- Two of these stand on a robot's lifting arms and hold the axle on which its water boom tilts.
- Datum: the arm's centreline. The arm is a steel tube 100 mm high and 50 mm wide.
- The axle crosses 124 mm above that line. It sits in a steel sleeve, 40 mm outside and 52 mm long, which this part must hold square across the arm.
- The boom's pivot and its washers turn close beside the arm's inner face, so nothing may project more than 1 mm beyond that face.
- Load at the axle, on each of the two: up to 15.4 kN, at worst nearly parallel to the arm, from the tilt cylinder, boom and jet.
- It works in spray and heat. A 3 mm steel lid, welded on all round, closes its top so that no water stands inside. 20 a year.

The load acts 74 mm above the arm's top, so the foot must resist 15.4 kN × 74 mm = 1.14 kN m. A piece of 80 × 50 × 4 mm hollow section in S355, with its 80 mm side along the arm, has a section modulus of about 19 cm³. The stress is then 60 MPa.

Its 50 mm width matches the arm, so both faces run flush and the boom's pivot stays clear. The piece is sawn square to 118 mm and welded to the arm's top.

A 40.2 mm hole through both walls takes the sleeve, which is welded at each side. Two walls 50 mm apart hold it square better than a single plate would. The tube runs 44 mm past the axle, which leaves 24 mm of wall above the hole. At this quantity a saw and a drilling jig are enough.

The part in CadQuery (millimetres):

```python
"""Ear. y rises from the upper arm's middle."""

import cadquery as cq

ARM_W = 50
ARM_H = 100
ARM_WALL = 4
BOOM_PIVOT = (-1146, 124)
EAR_W = 80
EAR_TOP = 168
BOSS_HOLE = 40.2
EAR_TUBE = (ARM_W, EAR_W, ARM_WALL)


def oblong(width, height, radius):
    return cq.Sketch().rect(width, height).vertices().fillet(radius)


def box_tube(width, height, wall, y0, y1):
    """Rectangular hollow section along y, EN 10219."""
    plane = cq.Workplane("XZ", origin=(0, y1, 0))
    outer = plane.placeSketch(oblong(width, height, 2 * wall)).extrude(y1 - y0)
    inner = plane.placeSketch(oblong(width - 2 * wall, height - 2 * wall, wall)).extrude(y1 - y0)
    return outer.cut(inner)


boss_hole = (
    cq.Workplane("YZ", origin=(-ARM_W / 2, BOOM_PIVOT[1], 0))
    .circle(BOSS_HOLE / 2)
    .extrude(ARM_W)
)

tube = box_tube(*EAR_TUBE, ARM_H / 2, EAR_TOP).cut(boss_hole)

result = tube
```
